This part closes the 156 x 262 mm back window of an outdoor charger's plastic housing and sheds 13 W at -30 to 50 °C; 20,000 a year. From the window's centre (y up, z toward the wall) it presses a 3 mm cord 4.5 mm outside the window, takes M4 screws at x ±90, y 0, ±49.5, ±99 and y ±143.5, x 0, ±50, and carries a board at z -8 on M3 screws at (±66, 119), (0, 74), (±33, 26.5), (±42, -53), (0, -53), (14, -114), (66, -114), with a 122 x 22 x 5 mm thermal pad at (0, 26.5). Bracket tabs 261 mm apart outside take M6 screws along y at x ±62.5, z 18, each loaded up to 170 N, under a plate at z 29.5; add an M25 x 1.5 entry at (-53, -103), blind data ports at (-16.5, -94.5) and (-1.5, -112), and an M5 earth thread at (-1, -84).

Heat, sealing and hanging meet in one piece, so it's a die casting in A380, drilled and tapped afterwards. Thirteen upright fins taper from 4 to 2 mm for draft and reach 21 mm from the housing's back, which leaves 8.5 mm under the bracket's plate for air. The skirt that takes the bracket screws is open at both ends, so the air can rise through.

The 3 mm flange reaches 8 mm past the window and covers the cord. Its ears have slots that point to the middle: between 20 and -30 °C a plastic housing shrinks about 0.35 mm more than aluminium at the farthest screw, and the slots allow 0.8 mm.

A pedestal 4 mm high leaves 4 mm for the 5 mm pad, a 20% squeeze. Ten posts set the board's height. The fins stop short of the entry and the ports. The ports are cast blind, to stay sealed until someone drills them.

CAD program (CadQuery, mm):

```python
"""Heat sink."""

import math
import cadquery as cq

CORNERS = [(-1, 1), (1, 1), (-1, -1), (1, -1)]
BACK_Z = 72
DRAFT = 1.5
EAR_X, EAR_Y, EAR_PITCH, END_PITCH = 90, 143.5, 49.5, 50
SIDE_SCREWS = [(s * EAR_X, k * EAR_PITCH) for s in (-1, 1) for k in range(-2, 3)]
END_SCREWS = [(k * END_PITCH, s * EAR_Y) for s in (-1, 1) for k in (-1, 0, 1)]
SINK_SCREWS = SIDE_SCREWS + END_SCREWS
EAR_SLOT = (6.1, 5.1)  # toward the middle, for shrinkage and warmth
FLANGE, FLANGE_T, EAR_R = (172, 278, 12), 3, 5
SKIRT, SKIRT_INSIDE, SKIRT_H, SKIRT_GAP = (165, 269.5, 12), (158, 261, 7), 27, 106
NOTCH_Y, NOTCH_L, NOTCH_DEEP = -7, 64, 8
FINS, FIN_L, FIN_W, FIN_TIP, FIN_H, FIN_PITCH = 13, 272, 4, 2, 21, END_PITCH / 6
ENTRY = (-53, -103)
ENTRY_THREAD = 25
ENTRY_H = 18
ENTRY_DEEP = 12
PORTS, PORT_H = [(-16.5, -94.5), (-1.5, -112)], 25
STUD, STUD_H = (-1, -84), 12  # earth stud
PAD_Y = 26.5
PAD = (122, 22, 5)
PAD_R = 3
PAD_LAP = 3
PAD_SCREW_X = 33
PEDESTAL = 4
BOARD_TAP, STUD_TAP = (3, 2.5, 5.5, 7.5), (5, 4.2, 8, 11)  # thread, tap drill, tapped and drilled depth
BRACKET_Z = 103
TAB_X = 62.5
BOLT_DROP = 13
BOLT_Z, BOLT_SEAT = BRACKET_Z - BOLT_DROP, 134
STANDOFF = 8
BOARD_HOLES = [(66, 119), (-66, 119), (0, 74), (PAD_SCREW_X, PAD_Y), (-PAD_SCREW_X, PAD_Y), (42, -53), (0, -53), (-42, -53), (-14, -114), (-66, -114)]


def post(d, z0, z1, draft=1.0):
    """A round boss or core pin, d across at z0, that narrows toward z1."""
    h = abs(z1 - z0)
    tip = d / 2 - h * math.tan(math.radians(draft))
    return cq.Workplane(obj=cq.Solid.makeCone(d / 2, tip, h, cq.Vector(0, 0, z0), cq.Vector(0, 0, z1 - z0)))


def drafted(sketch, z0, z1, draft=1.0):
    """The sketch at z0, drawn to z1 with draft."""
    plane = cq.Plane((0, 0, z0), (1, 0, 0), (0, 0, z1 - z0))
    return cq.Workplane(plane).placeSketch(sketch).extrude(abs(z1 - z0), taper=draft)


def oblong(w, l, r, grow=0.0):
    return cq.Sketch().rect(w + 2 * grow, l + 2 * grow).vertices().fillet(r + grow).reset()


def slot(l, w):
    return cq.Sketch().slot(l - w, w)


def turned(points):
    """Points (r, z), revolved about z."""
    return cq.Workplane("XZ").polyline(points).close().revolve(360, (0, 0, 0), (0, 1, 0))


def tapped(thread, drill, tap_depth, depth):
    """A blind tapped hole, from z = 0 upward."""
    return turned([(0, 0), (thread / 2, 0), (thread / 2, tap_depth), (drill / 2, tap_depth), (drill / 2, depth), (0, depth + 0.3 * drill)])


def bolt_core():
    """Hole and flat seat for a bracket screw, in the skirt."""
    return turned([(0, -4.5), (3.2, -4.5), (3.45, 0), (8.2, 0), (8.4, 4), (0, 4)])


def placed(part, places):
    """Copies of the part at points or locations."""
    return cq.Workplane().pushPoints(places).eachpoint(lambda loc: part.val().moved(loc))


# flange with its ears, drafted as one outline
side_ears = (
    cq.Workplane()
    .pushPoints([(x - math.copysign(EAR_R, x), y) for x, y in SIDE_SCREWS])
    .slot2D(4 * EAR_R, 2 * EAR_R)
    .extrude(-FLANGE_T)
)
end_ears = (
    cq.Workplane()
    .pushPoints([(x, y - math.copysign(EAR_R, y)) for x, y in END_SCREWS])
    .slot2D(4 * EAR_R, 2 * EAR_R, 90)
    .extrude(-FLANGE_T)
)
flange = (
    cq.Workplane()
    .placeSketch(oblong(*FLANGE))
    .extrude(-FLANGE_T)
    .union(side_ears)
    .union(end_ears)
    .faces(">Z")
    .wires()
    .toPending()
    .extrude(FLANGE_T, taper=3, combine=False)
)

fin = (
    cq.Workplane(origin=(0, 0, FLANGE_T))
    .slot2D(FIN_L, FIN_W, 90)
    .workplane(offset=FIN_H - FLANGE_T)
    .slot2D(FIN_L - 9, FIN_TIP, 90)
    .loft()
    .union(cq.Workplane(origin=(0, 0, FLANGE_T - 0.5)).box(FIN_W + 3, FIN_L + 3, 1))
)
fin = fin.edges(
    cq.selectors.BoxSelector(
        (-FIN_W / 2 - 1, -FIN_L / 2 - 1, FLANGE_T - 0.5),
        (FIN_W / 2 + 1, FIN_L / 2 + 1, FLANGE_T + 0.5),
        boundingbox=True,
    )
).fillet(0.8)

sink = (
    drafted(oblong(*SKIRT), FLANGE_T, SKIRT_H, DRAFT)
    .cut(drafted(oblong(*SKIRT_INSIDE, SKIRT_H * math.tan(math.radians(DRAFT))), SKIRT_H, 0, DRAFT))
    .cut(drafted(oblong(SKIRT_GAP + 2, 2 * FIN_L, 5), SKIRT_H, 0, DRAFT))  # open ends for the rising air
    .cut(drafted(oblong(2 * SKIRT[0], NOTCH_L + 6, 8), SKIRT_H, SKIRT_H - NOTCH_DEEP, 20).translate((0, NOTCH_Y, 0)))
    .union(flange)
    .union(placed(fin, [((k - (FINS - 1) / 2) * FIN_PITCH, 0) for k in range(FINS)]))
)

# the fins stop short of the entry and the ports
clearance = drafted(oblong(8 * FIN_PITCH + 1, 44, 0.5 + FIN_H * math.tan(math.radians(3))), FIN_H + 1, FLANGE_T, 3)
sink = sink.cut(clearance.translate((-2.5 * FIN_PITCH, ENTRY[1], 0)))

# gussets to the end ears
gussets = [cq.Location((x, y * (FIN_L / 2) / EAR_Y, 0), (0, 0, 1), 90) for x, y in END_SCREWS]
sink = sink.union(placed(drafted(slot(5.5, 1.8), FLANGE_T, 2 * FLANGE_T, 3), gussets))

sink = (
    sink.union(placed(post(35, 1, ENTRY_H, DRAFT), [ENTRY]))
    .cut(placed(post(29, 0, ENTRY_H - ENTRY_DEEP, 3), [ENTRY]))
    .cut(placed(cq.Workplane().circle(ENTRY_THREAD / 2).extrude(ENTRY_H), [ENTRY]))
)

# blind ports, to be drilled out for data leads
sink = (
    sink.union(placed(post(15.5, 1, PORT_H, DRAFT), PORTS))
    .cut(placed(post(9.5, PORT_H, PORT_H - 3, 5), PORTS))
    .cut(placed(post(6.5, PORT_H - 3, PORT_H - 6, 5), PORTS))
    .cut(placed(post(9.5, 0, PORT_H - 8, 2.5), PORTS))
)

pedestal = drafted(oblong(PAD[0] - 2 * PAD_LAP, PAD[1] - 2 * PAD_LAP, PAD_R, 0.2), 0, -PEDESTAL, 3)
sink = sink.union(pedestal.translate((0, PAD_Y, 0)))

standoffs = [(-x, y, -STANDOFF) for x, y in BOARD_HOLES]
sink = sink.union(placed(post(8, STANDOFF, 0, 3), standoffs)).cut(placed(tapped(*BOARD_TAP), standoffs))

stud = [(*STUD, -STUD_H)]
sink = sink.union(placed(post(12, STUD_H, 0, 3), stud)).cut(placed(tapped(*STUD_TAP), stud))

ear_slots = [cq.Location((x, y, 0), (0, 0, 1), math.degrees(math.atan2(y, x))) for x, y in SINK_SCREWS]
sink = sink.cut(placed(drafted(slot(*EAR_SLOT), FLANGE_T, 0, 4), ear_slots))

bolts = [cq.Location((i * TAB_X, j * BOLT_SEAT, BOLT_Z - BACK_Z), (1, 0, 0), -90 * j) for i, j in CORNERS]
sink = sink.cut(placed(bolt_core(), bolts))

result = sink
```
